Two small motors drive the card feeds in a shuffler, and each needs a pinion on its shaft, so 400,000 a year.

Depths are from the motor's face. The shaft is 2 mm steel and ends at 8 mm. It has a straight knurl, 2.15 mm over the ribs and 1.85 at the roots, from 3 to 7.6 mm. The case wall fills the first 2 mm.

The pinion drives a PA6 wheel at one fifth of the motor's speed. The wheel has 60 teeth, module 0.6, 20 degrees, with a profile shift of −0.3, and runs between depths 4 and 7.5 at a centre distance of 21.6 mm. Allow 0.15 mm of backlash in the pair.

The motor runs at up to 6,500 rpm and stalls at 9 mN m; cards do jam. The pinion must not slip or creep off. It runs dry.

One fifth of the speed against 60 teeth means 12 teeth. An unshifted pinion that small would be undercut at the root, so I shift its profile by +0.3, which the wheel's −0.3 balances at the same centre distance.

Acetal runs well dry against PA6 and moulds accurately, so it is an acetal moulding. At stall the tooth force is 9 / 3.6 = 2.5 N, which is small for teeth of this size.

The 1.95 mm bore is pressed over the 2.15 mm knurl. The ribs bite about 0.1 mm into the plastic on each side and carry the torque without a key or glue. About 2 mm of material remains between bore and tooth root.

It is 5.4 mm long. Flush with the shaft's end it covers the whole knurl and the wheel's full width, and stays 0.6 mm clear of the case wall.

The part in CadQuery (millimetres):

```python
"""Pinion; z = 0 is its end toward the motor, 2.6 mm from the motor's face."""

from math import acos, cos, degrees, pi, radians, sin, tan
import cadquery as cq

MODULE, BACKLASH, SHIFT = 0.6, 0.15, 0.3
PINION_TEETH = 12
PINION_W = 5.4
PINION_BORE = 1.95
SIDES = (1, -1)


def polar(radius, angle):
    return radius * cos(radians(angle)), radius * sin(radians(angle))


def teeth(count, shift=0):
    """Outline of a spur gear, 20 degrees, with a tooth on +y."""
    pitch, pressure = MODULE * count / 2, radians(20)
    base, root, tip = pitch * cos(pressure), pitch + MODULE * (shift - 1.25), pitch + MODULE * (shift + 1)
    half = (pi / 2 + 2 * shift * tan(pressure) - BACKLASH / MODULE / 2) / count + tan(pressure) - pressure
    flank = [(r, degrees(half - tan(acos(base / r)) + acos(base / r))) for r in (base, (2 * base + tip) / 3, tip)]
    foot = flank[0][1]
    step = 360 / count

    outline = cq.Workplane("XY").moveTo(*polar(root, 90 - foot))
    for i in range(count):
        middle = 90 + i * step
        left, right = ([polar(r, middle + side * a) for r, a in flank] for side in SIDES)
        outline = (
            outline.lineTo(*right[0])
            .threePointArc(right[1], right[2])
            .lineTo(*left[2])
            .threePointArc(left[1], left[0])
            .lineTo(*polar(root, middle + foot))
            .threePointArc(polar(root, middle + step / 2), polar(root, middle + step - foot))
        )
    return outline.close()


# Motor pinion, pressed on the shaft's knurl
result = (
    teeth(PINION_TEETH, SHIFT)
    .extrude(PINION_W)
    .faces(">Z")
    .workplane(origin=(0, 0, 0))
    .hole(PINION_BORE)
)
```
